- Tells a washer from a quarter in a gumball machine: it rests on the coin's face as a hand-turned disc carries the coin past. It must ride over the coin's relief, but catch in a washer's hole and stop the disc.
- Datum: the axis of the M4 screw that holds it, under a 12 mm washer, and the seat there.
- The disc's face is parallel to the seat, 10.8 mm below it. Coins lie about 0.45 mm lower still, and a hollow where the part rests at home 1.1 mm lower.
- Coins pass 28 mm from the screw, moving toward it, on a radius of 23 mm.
- It passes a window 7.5 mm wide, from 16 to 32 mm out, 6 to 8.5 mm below the seat.
- Pressure: 2 to 7 N, so that it hardly brakes the hand.
- A wrenched handle, 4 N m, puts about 175 N on it, toward the screw.
- 20,000 a year; oiled, indoors.

One strip can be spring, lever and catch at once: stainless spring steel 301, 0.5 mm thick, stamped and bent.

From the screw it runs flat, bends down 31 degrees, and reaches the disc with a straight leg 21.6 mm long. The leg narrows from 8 to 4 mm, which evens out the bending and clears the window. It is drawn resting in the hollow; the free part is bent further at the knee, for an estimated 2.4 N there and 6.3 N on the disc's face. At 6.3 N the stress by the clamp is 6.3 x 22 / 0.33 = 420 MPa, low for hard strip.

The toe turns up again by 56 degrees, so its tip stands 0.7 mm above its lowest point. Relief on a coin is shallower, and the toe slides over it. In a hole it sinks deeper, and its end butts against the edge.

The weak point is the 175 N, which loads a thin leg as a strut. That needs a test.

CAD program (OpenSCAD, mm):

```openscad
// Washer dog.

$fn = 96;
eps = 0.01;

CARRIER_BACK = 0.9;
HOLLOW = 1.1;
CAP_TOP = 11.7;
FINGER_T = 0.5;
FINGER_W = 8;
FINGER_TIP = 4;
FINGER_HOLE = 4.5;
FINGER_HEEL = -5;
FINGER_HEEL_R = 2;
FINGER_KNEE = 6.5;
FINGER_R = 2.5;
FINGER_BEND = 31;
FINGER_ANKLE = 56;
FINGER_TOE = 1;
FINGER_LEG = (CAP_TOP - CARRIER_BACK + HOLLOW
    - (2 * FINGER_R + FINGER_T) * (1 - cos(FINGER_BEND))) / sin(FINGER_BEND);

half = FINGER_W / 2;
outer_r = FINGER_R + FINGER_T;

// Side view points, as [x, z]
leg = [FINGER_KNEE + FINGER_R * sin(FINGER_BEND), FINGER_R * (cos(FINGER_BEND) - 1)];
knee_centre = [FINGER_KNEE, -FINGER_R];
ankle_centre = leg
    + FINGER_LEG * [cos(FINGER_BEND), -sin(FINGER_BEND)]
    + outer_r * [sin(FINGER_BEND), cos(FINGER_BEND)];
toe_angle = FINGER_ANKLE - FINGER_BEND;
toe = FINGER_TOE * [cos(toe_angle), sin(toe_angle)];

function polar(r, a) = r * [cos(a), sin(a)];

function arc(centre, r, from, to) =
    let (n = ceil(abs(to - from) * $fn / 360))
    [for (i = [0:n]) centre + polar(r, from + (to - from) * i / n)];

// The bent strip, seen from the side
module side_profile() {
    polygon(concat(
        [[FINGER_HEEL, FINGER_T]],
        arc(knee_centre, outer_r, 90, 90 - FINGER_BEND),
        arc(ankle_centre, FINGER_R, 270 - FINGER_BEND, 270 + toe_angle),
        [ankle_centre + polar(FINGER_R, 270 + toe_angle) + toe,
         ankle_centre + polar(outer_r, 270 + toe_angle) + toe],
        arc(ankle_centre, outer_r, 270 + toe_angle, 270 - FINGER_BEND),
        arc(knee_centre, FINGER_R, 90 - FINGER_BEND, 90),
        [[FINGER_HEEL, 0]]
    ));
}

// Waste beside the tapered leg and the narrow toe
module leg_trim() {
    end = FINGER_LEG + 2 * outer_r + FINGER_TOE;
    translate([leg[0], 0, leg[1]])
        rotate([0, FINGER_BEND, 0])
            linear_extrude(2 * CAP_TOP, center = true)
                polygon([
                    [0, half],
                    [FINGER_LEG, FINGER_TIP / 2],
                    [end, FINGER_TIP / 2],
                    [end, half + 1],
                    [0, half + 1]
                ]);
}

// Waste outside a rounded heel corner
module heel_trim() {
    translate([0, 0, -eps])
        linear_extrude(FINGER_T + 2 * eps)
            difference() {
                translate([FINGER_HEEL - eps, half - FINGER_HEEL_R])
                    square(FINGER_HEEL_R + eps);
                translate([FINGER_HEEL + FINGER_HEEL_R, half - FINGER_HEEL_R])
                    circle(r = FINGER_HEEL_R);
            }
}

module finger() {
    difference() {
        rotate([90, 0, 0])
            linear_extrude(FINGER_W, center = true)
                side_profile();
        for (side = [0, 1])
            mirror([0, side, 0]) {
                leg_trim();
                heel_trim();
            }
        translate([0, 0, -eps])
            cylinder(d = FINGER_HOLE, h = FINGER_T + 2 * eps);
    }
}

finger();
```
